A lifting deck rests on four screw-driven sleeves and is steered by two guide legs. The frame ties these six together. Datum: deck centre; z = 0 at the sleeves' upper ends, mm.

- Sleeves: 60 diameter at (±200, ±300), each with two M8 threads 42 apart along y. Legs: 30 x 50 at (±205, 0), M8 28 apart along y. All six ends lie at z = 0 and need 1 of sideways freedom until tightened.
- Screw ends, 23 diameter, rise through the sleeves to z = 12.4 with the deck down, or 14.4 if it overruns by 2.
- Guide rails stand outside the legs, from x = ±232.5 outward, and reach z = 11 with the deck down, or 13 in the overrun.
- A flat sheet, 2 thick, covers the frame, at most 25 up. It has openings for the sensors and the cones' spigots; nothing else may stand into it.
- Cart load: up to 2.1 kN straight above a sleeve.
- Locating cones at (±144, ±325): 16 spigot, reaching 6 down from the sheet's upper face, M6.
- Sensors, 20 x 32 x 8, at (200, 205) and (-200, -205), tops 0.5 under the sheet's upper face, each held by two M3 screws 18 apart along y; their leads end in 10 mm plugs.
- A battery, 300 x 200, centred at (0, 155), lifts out through the frame.
- Skirts at x = ±288, y = ±370.
- 200 a year.

The load stands right over the sleeves, so the frame mainly has to stay flat. It is a ring cut by laser from 20 mm aluminium plate, 480 x 720 mm; the blank weighs about 7 kg, against 21 in steel. Beside the guide rails it narrows to 460 mm, which leaves 2.5 mm to each rail.

Laser-cut plate is not flat enough for four sleeves that share one load and two legs that must hang parallel to them. Seats 2 mm deep are therefore milled in the underside in one set-up, all in one plane.

The M8 screws pass through 10.5 mm holes, with 1.25 mm of play each way, so sleeves and legs find their own place before tightening and no nut binds. Their heads and washers, 9.6 mm high, sit in pockets 11 mm deep under the cover. That leaves 7 mm of plate to clamp. A 26 mm bore over each sleeve clears the screw's end.

The opening is 340 mm wide, 20 mm more than the battery on each side. Shallow pockets hold the sensors, with a 12 mm hole for each lead's plug.

CAD program (CadQuery, mm):

```python
"""Deck frame; z = 0 is its underside, 2 below the sleeves' upper ends. Its six seats are milled in one plane. Sleeves and legs float on them until the screws are tightened, with the deck down, so that no nut binds"""

import cadquery as cq

SCREW_X, SCREW_Y = 200, 300
COLUMNS = [(SCREW_X, -SCREW_Y), (SCREW_X, SCREW_Y), (-SCREW_X, SCREW_Y), (-SCREW_X, -SCREW_Y)]
STOP_WAY = 25
SLEEVE_BOLT_Y = 21
RAIL_X = 250
CARRIAGE_H = 30
POST_T = 30
POST_BOLT_Y = 14
LEG_X = RAIL_X - CARRIAGE_H - POST_T / 2
FRAME_Z, FRAME_T, SEAT_DEPTH = 340, 20, 2  # the deck's frame, and the seats in its underside
FRAME_TOP = FRAME_Z + FRAME_T
FRAME_OUTSIDE, FRAME_INSIDE = [(230, 240), (240, 255), (240, 360)], [(170, 255), (140, 298)]  # a quarter; the battery passes inside
SLEEVE_SEAT = 64
LEG_SEAT = (40, 62, 9)
BOLT_POCKET = (30, 70, 9)
FLOAT_HOLE = 10.5
BOLT_POCKET_DEPTH = 11
DECK_T = 2
DECK_TOP = FRAME_TOP + DECK_T
SPIGOT_D = 16
SPIGOT_L = 6
LOCATOR_REACH = 31  # from a locator's axis to the walls of the cart's tubes
LOCATOR_Y = 325
CART_SENSOR_Y, CART_SENSOR_SCREW_X, CART_SENSOR_LEAD_Y, PLUG_HOLE = 205, 9, 176, 12
CART_SENSOR_H = 8
SENSOR_POCKET = (26, 60, 5)
CART_SENSOR_Z = DECK_TOP - 0.5 - CART_SENSOR_H  # sunk under the sheet's upper face, where no cart can stand on it
TUBE = 50
LOCATOR_X = SCREW_X - TUBE / 2 - LOCATOR_REACH
PITCH = {3: 0.5, 4: 0.7, 5: 0.8, 6: 1, 8: 1.25, 12: 1.75}
SIDES = (1, -1)
QUARTERS = [(1, -1), (1, 1), (-1, 1), (-1, -1)]


def level(z):
    return cq.Workplane("XY", origin=(0, 0, z))


def bore(face, spots, d, depth):
    """Cutter for plain holes; a negative depth goes down."""
    return face.pushPoints(spots).circle(d / 2).extrude(depth)


def window(face, spots, w, h, r, depth):
    """Cutter for rounded openings; a negative depth goes down."""
    return face.pushPoints(spots).rect(w, h).extrude(depth).edges("|Z").fillet(r)


def outline(quarter):
    """A closed polygon from the corners of one quarter."""
    corners = [(sx * x, sy * y) for sx, sy in QUARTERS for x, y in quarter[::sx * sy]]
    return cq.Workplane("XY").polyline(corners).close()


LEGS = [(s * LEG_X, 0) for s in SIDES]
DECK_BOLTS = [(x, y + s * half) for spots, half in ((COLUMNS, SLEEVE_BOLT_Y), (LEGS, POST_BOLT_Y)) for x, y in spots for s in SIDES]
LOCATORS = [(sx * LOCATOR_X, sy * LOCATOR_Y) for sx, sy in QUARTERS]
CART_SENSORS = [(s * SCREW_X, s * CART_SENSOR_Y) for s in SIDES]  # under opposite corners: a cart that sits askew leaves one of them
CART_SENSOR_SCREWS = [(x, y + s * CART_SENSOR_SCREW_X) for x, y in CART_SENSORS for s in SIDES]
SENSOR_POCKETS = [(s * SCREW_X, s * (CART_SENSOR_Y - 10)) for s in SIDES]


def deck_frame_blank():
    outside = (
        outline(FRAME_OUTSIDE).extrude(FRAME_T)
        .edges("|Z except (>Y or <Y)").fillet(10)
        .edges("|Z and (>Y or <Y)").fillet(15)
    )
    inside = outline(FRAME_INSIDE).extrude(FRAME_T).edges("|Z").fillet(20)
    return outside.cut(inside)


under, top = level(0), level(FRAME_T)
sunk = FRAME_TOP - CART_SENSOR_Z
sensor_floor = level(FRAME_T - sunk)

result = (
    deck_frame_blank()
    .cut(bore(under, COLUMNS, SLEEVE_SEAT, SEAT_DEPTH))
    .cut(window(under, LEGS, *LEG_SEAT, SEAT_DEPTH))
    .cut(window(top, COLUMNS + LEGS, *BOLT_POCKET, -BOLT_POCKET_DEPTH))
    .cut(bore(top, COLUMNS, STOP_WAY + 1, -FRAME_T))
    .cut(bore(top, DECK_BOLTS, FLOAT_HOLE, -FRAME_T))
    .cut(bore(top, LOCATORS, SPIGOT_D, -(SPIGOT_L - DECK_T + 1)))
    .cut(bore(top, LOCATORS, 6, -FRAME_T))
    .cut(window(top, SENSOR_POCKETS, *SENSOR_POCKET, -sunk))
    .cut(bore(top, [(s * SCREW_X, s * CART_SENSOR_LEAD_Y) for s in SIDES], PLUG_HOLE, -FRAME_T))
    # Blind threads, drilled three pitches deeper.
    .cut(bore(sensor_floor, CART_SENSOR_SCREWS, 3, -7))
    .cut(bore(sensor_floor, CART_SENSOR_SCREWS, 3 - PITCH[3], -(7 + 3 * PITCH[3])))
)
```
